The spray tank of a drone hangs between four legs, and this part joins it to one of them. The leg is a 16 mm tube that leans outward by 12.5 degrees and may not be drilled here; its axis is the datum. A 12 mm rail, square to it, runs toward the next leg on the same side and ends 19.2 mm from the axis; the tank rests on that rail. An M5 screw, 30 mm long, passes from outside into the tank, square to both tubes and 14 mm from the axis toward the next leg. The tank's threaded boss has its face 12 mm inboard of the axis. The worst corner carries 180 N down the leg. The part sits in a groove in the tank that reaches 31 mm toward the next leg and 15 the other way. One design should serve all four corners; 4,000 a year, in spray and mud.

Since the leg stays whole, the part has to hold by grip. It is a slit clamp in glass-filled nylon, 26 mm high on a 16.3 mm bore, with two M3 screws through ears on the outer side, away from the tank. At 700 N a screw and a friction of 0.15, it holds at least 2 x 0.15 x 1,400 = 420 N against 180. A pull test should confirm that.

A branch toward the next leg has a blind seat for the rail, 12.2 mm wide at its floor and 10.5 mm deep. The two lugs of a side trap the rail between them, so it needs no screw.

The M5 screw passes between leg and rail through a cross boss 24 mm long. This reaches from the tank's boss to the screw's head, and leaves 6 mm of the screw for the thread.

The shape is the same above and below its middle, and drafted both ways from there. Turned over, it fits either neighbouring corner, and the corner diagonally across takes it the same way up, so one mould serves all four.

The model, in CadQuery:

```python
"""Rail lug. A slit clamp on the leg, which runs along Z and stays undrilled; its branch takes the tank's screw and the rail."""

from math import radians, tan
import cadquery as cq

DRAFT, CORE_DRAFT, LEAD_IN = 1, 0.55, 0.7
CLEAR = {3: 3.4, 4: 4.5, 5: 5.5, 6: 6.6}
LEG_D = 16
RAIL_D = 12
RAIL_LUG_D = 24
RAIL_LUG_H = 26
RAIL_SEAT, TANK_SCREW_Y, RAIL_CLAMP, RAIL_LUG_BORE = (19, 30), 14, (15, 8.5, 5), LEG_D + 0.3  # from the leg's axis


def slope(angle):
    return tan(radians(angle))


def drafted(profile, height, draft=DRAFT):
    """A profile at height 0, drawn out both ways, and narrowing by the draft."""
    return profile.extrude(height, taper=draft).mirror("XY", union=True)


def turned(points):
    """A profile of (radius, z), revolved about Z."""
    return cq.Workplane("XZ").polyline(points).close().revolve(360, (0, 0, 0), (0, 1, 0))


def boss(d, height, draft=DRAFT):
    end = d / 2 - height * slope(draft)
    return turned([(0, -height), (end, -height), (d / 2, 0), (end, height), (0, height)])


def lead_in(d, z):
    """The chamfers of a bore that runs along Z from -z to z."""
    r = d / 2
    top = turned([(0, z + 1), (r + LEAD_IN, z + 1), (r + LEAD_IN, z), (r - LEAD_IN, z - 2 * LEAD_IN), (0, z - 2 * LEAD_IN)])
    return top.mirror("XY", union=True)


def cross_rod(d):
    """A rod along the tank's screw."""
    return cq.Workplane("YZ", origin=(0, TANK_SCREW_Y, 0)).circle(d / 2).extrude(RAIL_LUG_D, both=True)


half, (x, z, ear) = RAIL_LUG_H / 2, RAIL_CLAMP
seat, end = RAIL_SEAT

# The leg's sleeve and the branch
rail_socket = cq.Workplane("XZ", origin=(0, end, 0)).circle((RAIL_D + 5) / 2).extrude(end - seat + 2.5)
ribs = drafted(
    cq.Workplane("XY").pushPoints([(side * 5.25, (7 + seat - 1) / 2) for side in (1, -1)]).rect(2.5, seat - 1 - 7), 7
)
envelope = drafted(
    cq.Workplane("XY", origin=(0, (end - 0.5 - 25) / 2, 0)).rect(RAIL_LUG_D, end - 0.5 + 25), half + 1, draft=0.6
)
lug = boss(RAIL_LUG_D - 0.5, half).union(rail_socket).union(cross_rod(10.5)).union(ribs).intersect(envelope)

# The clamp's ears
ear_profile = cq.Sketch().rect(x + 4.5 - 7, 2 * ear).vertices().fillet(1.5)
ears = drafted(cq.Workplane("XY", origin=((x + 4.5 + 7) / 2, 0, 0)).placeSketch(ear_profile), half, draft=0.6)
lug = lug.union(ears)

# The bore, the slit and the rail's seat
slit_end = 1 + half * slope(DRAFT)
slit = (
    cq.Workplane("YZ", origin=(5, 0, 0))
    .polyline([(1, 0), (slit_end, half), (-slit_end, half), (-1, 0), (-slit_end, -half), (slit_end, -half)])
    .close()
    .extrude(20)
)
seat_r = (RAIL_D + 0.2) / 2
rail_seat = (
    cq.Workplane("XY")
    .polyline([(0, seat), (seat_r, seat), (seat_r + (end - seat) * slope(CORE_DRAFT), end), (0, end)])
    .close()
    .revolve(360, (0, 0, 0), (0, 1, 0))
)
lug = lug.cut(boss(RAIL_LUG_BORE, half, draft=-CORE_DRAFT)).cut(slit).cut(rail_seat)

# The screws
clamp_screws = cq.Workplane("XZ").pushPoints([(x, z), (x, -z)]).circle(CLEAR[3] / 2).extrude(ear, both=True)
lug = lug.cut(cross_rod(CLEAR[5])).cut(clamp_screws)

lug = lug.cut(lead_in(RAIL_LUG_BORE + 0.25, half))

result = lug
```
